Design the plate that passes heat between an exchangeable tube block and two thermoelectric modules. Datum: the middle of the seat on its top.

Above: a flat block, 128 x 80, with 10.2 mm holes, 7.5 deep, at (±36.25, 7.25) for cone-pointed locating pins, 10 x 14. Its M4 screws at (±60.3, 0) reach 5 mm below the seat and are undone often.

Below: the modules' faces, 40 x 40, centred at (±31, 0), 23 mm under the seat. The heat sink lies another 4 mm down, with foam filling the space between. M4 clamp screws come up at (±31, ±30), pull 570 N each and end 4.5 mm below the seat. A temperature probe, 3 x 9, and a cut-out with an M3 screw also go on the underside.

The case leaves an opening of 138 x 96 round it. Condensate and spills cover the seat, and none may reach the modules. -10 to 100 °C, 3,000 a year.

The seat and both module faces must be flat and conduct well, so the plate is milled from 6061-T6 with a light finishing pass, then anodised against condensate. It measures 130 x 80 x 11.

A pedestal, 40 x 40 and 12 high, reaches down to each module. The rest of the plate thus stays 16 mm from the hot sink. With only 4 mm of foam between them, four times as much heat would leak back.

Every hole is blind, so water on the seat has no way down through the plate. What runs over its edge is kept from the modules by the foam, which must be closed-cell and stay squeezed. The block screws run in wire thread inserts, because they are undone often; the clamp screws, set once, run in threads cut in the plate and engage about 6.5 mm. The pins sit 7 mm deep. The probe's hole, 3.1 across and 9 deep, stops 2 mm under the seat and lies between the modules, so it reads the seat more than either module.

CAD program (build123d, mm):

```python
"""Spreader. All its holes are blind, so that nothing passes from the seat into the stack.

Here z = 0 is the plate's underside, from which the pedestals reach down; the seat, the brief's datum, is at z = 11.
"""

from build123d import *

UP = (Align.CENTER, Align.CENTER, Align.MIN)
DOWN = (Align.CENTER, Align.CENTER, Align.MAX)
CUT = Mode.SUBTRACT


def four(x, y):
    return [(-x, -y), (x, -y), (-x, y), (x, y)]


PITCH = 14.5
SCREW_X = 60.3
BLOCK_SCREWS = [(-SCREW_X, 0), (SCREW_X, 0)]
DOWELS = [(side * 2.5 * PITCH, PITCH / 2) for side in (-1, 1)]  # between the wells and off the middle, so that the block fits one way only
DOWEL_D = 10
DOWEL_H = 7
SPREADER_W, SPREADER_D, SPREADER_T, PEDESTAL_H = 130, 80, 11, 12  # a pedestal on each module keeps the plate away from the sink
INSERT_D = 4.9
M4_DEPTH = 7.6
LUG_THREAD = 5.2
CUTOUT_AT = (0, 15)
SENSOR_AT = (0, -8)
SENSOR_D = 3
SENSOR_L = 9
MODULE = 40
MODULE_X = 31
MODULES = [(-MODULE_X, 0), (MODULE_X, 0)]
CLAMPS = four(MODULE_X, 30)


def slab(size, z0, z1, draft=0.0, at=(0, 0)):
    """An upright box of (width, depth) or (width, depth, corner radius) at z0, which narrows toward z1 by the draft."""
    with BuildPart() as body:
        with BuildSketch(Plane((*at, z0))):
            (RectangleRounded if len(size) == 3 else Rectangle)(*size)
        extrude(amount=z1 - z0, taper=draft)
    return body.part


FLIP = Rot(0, 180, 0)

with BuildPart() as spreader:
    add(slab((SPREADER_W, SPREADER_D, 3), 0, SPREADER_T))
    with Locations(*MODULES):
        Box(MODULE, MODULE, PEDESTAL_H, align=DOWN)
    with Locations(*[(x, y, SPREADER_T) for x, y in BLOCK_SCREWS]):
        CounterBoreHole(4.2 / 2, INSERT_D / 2, M4_DEPTH, M4_DEPTH + 1.1)
    with Locations(*[(x, y, SPREADER_T) for x, y in DOWELS]):
        CounterBoreHole((DOWEL_D - 0.2) / 2, DOWEL_D / 2, DOWEL_H, DOWEL_H + 1)
    with Locations(*[Pos(x, y) * FLIP for x, y in CLAMPS]):
        CounterBoreHole(3.3 / 2, 4 / 2, M4_DEPTH, M4_DEPTH + 1.1)
    with Locations(Pos(*CUTOUT_AT) * FLIP):
        CounterBoreHole(2.5 / 2, 3 / 2, LUG_THREAD, LUG_THREAD + 0.8)
    with Locations(SENSOR_AT):
        Cylinder((SENSOR_D + 0.1) / 2, SENSOR_L, align=UP, mode=CUT)

result = spreader.part
```
